Above the robot's scanner slot we need a tray that roofs the slot and carries 1.2 kg of electronics. Datum: midway between the drive wheels, x across, y rearward.

It is clamped between pillars below and hexagon spacers above, on M5 studs at (±125, ±183). The units on top have lugs for M4 screws, driven from above, at (±71, 5), (±71, −65), (−130, −31), (−130, 71), (130, −141), (130, −59), (135, −4) and (135, 134).

A 110 × 40 mast passes freely at (0, 165), and a 32 conduit at (80, 200). Below the tray, the shell's M4 screws, with heads 7.6 across, must come out without removing it: (±199, −70), (±173, −168), (±199, 0), (±199, 30), (±199, 75), (±104, 220).

At the tray's height, the cover's inside is 161.8 from corner centres (±55, ±85). Keep the weight down, as it sits high. 60 a year.

With only 1.2 kg to carry, the sheet can be thin. In 2 mm aluminium the tray weighs about 1.0 kg; at 5 mm, thick enough for good tapped threads, it would be 2.4 kg. But 2 mm holds fewer than three turns of M4, so the ten unit screws go into clinch nuts pressed into 5.4 mm holes from below.

The blank is laser-cut, the nut holes are drilled to size, and it is powder-coated white. The outline lies 158 mm from the corner centres, 3.8 mm inside the cover, so it roofs the slot almost to the edge.

Twelve 9 mm holes stand over the shell's screws. A driver and a 7.6 mm head both pass, and the shell comes off with the electronics in place. The conduit has 0.5 mm all round and the mast 0.8, so neither is forced in assembly.

CAD program (CadQuery, mm):

```python
"""Upper tray."""

import math
import cadquery as cq

SIDES = (-1, 1)
CLEAR = {3: 3.4, 4: 4.5, 5: 5.5, 6: 6.6}  # clearance holes, ISO 273 medium
CLINCH = {3: 4.2, 4: 5.4}  # holes for self-clinching nuts, which give all thin sheet its threads
CORNER_X, CORNER_Y = 55, 85


def four(x, y):
    return [(sx * x, sy * y) for sx in SIDES for sy in SIDES]


def mirrored(*points):
    return [(side * x, y) for side in SIDES for x, y in points]


def on_corner(radius, angle, end=-1):
    """A point of the right front (end -1) or right rear (end 1) corner, at an angle from the robot's long axis."""
    return CORNER_X + radius * math.sin(math.radians(angle)), end * (CORNER_Y + radius * math.cos(math.radians(angle)))


LEDGE_SCREW_R = 144
FRONT_LEDGE_SCREWS = mirrored((CORNER_X + LEDGE_SCREW_R, -70), on_corner(LEDGE_SCREW_R, 55))
REAR_LEDGE_SCREWS = mirrored(*[(CORNER_X + LEDGE_SCREW_R, y) for y in (0, 30, 75)], on_corner(LEDGE_SCREW_R, 20, 1))
LEDGE_SCREWS = FRONT_LEDGE_SCREWS + REAR_LEDGE_SCREWS
COLUMN_X, COLUMN_Y = 125, 183
COLUMNS = four(COLUMN_X, COLUMN_Y)
TRAY_T, TRAY_R = 2, 158
ACCESS_D = 9
DUCT = (80, 200)
DUCT_D = 32
MAST_W = 110
MAST_D = 40
MAST_R = 4
MAST_Y = 165
MAST_PLAY = 0.8
UNITS = {
    "computer": dict(at=(0, -30), lugs=four(71, 35)),
    "router": dict(at=(-130, 20), lugs=[(0, -51), (0, 51)]),
    "converter": dict(at=(130, -100), lugs=[(0, -41), (0, 41)]),
    # All that mast, camera post and top cover carry, except the camera, plugs in here, from the robot's right side, before the top cover goes on.
    "junction": dict(at=(135, 65), lugs=[(0, -69), (0, 69)]),
}


def lugs(*names):
    return [(UNITS[name]["at"][0] + x, UNITS[name]["at"][1] + y) for name in names for x, y in UNITS[name]["lugs"]]


TRAY_LUGS = lugs("computer", "router", "converter", "junction")

mast_opening = (
    cq.Workplane("XY")
    .center(0, MAST_Y)
    .rect(MAST_W + 2 * MAST_PLAY, MAST_D + 2 * MAST_PLAY)
    .extrude(TRAY_T)
    .edges("|Z")
    .fillet(MAST_R)
)

tray = (
    cq.Workplane("XY")
    .rect(2 * (CORNER_X + TRAY_R), 2 * (CORNER_Y + TRAY_R))
    .extrude(TRAY_T)
    .edges("|Z")
    .fillet(TRAY_R)
    .cut(mast_opening)
    .faces(">Z")
    .workplane(origin=(0, 0, TRAY_T))
    .pushPoints(COLUMNS)
    .hole(CLEAR[5])
    .pushPoints(LEDGE_SCREWS)
    .hole(ACCESS_D)
    .pushPoints([DUCT])
    .hole(DUCT_D + 1)
    .pushPoints(TRAY_LUGS)
    .hole(CLINCH[4])
)

result = tray
```
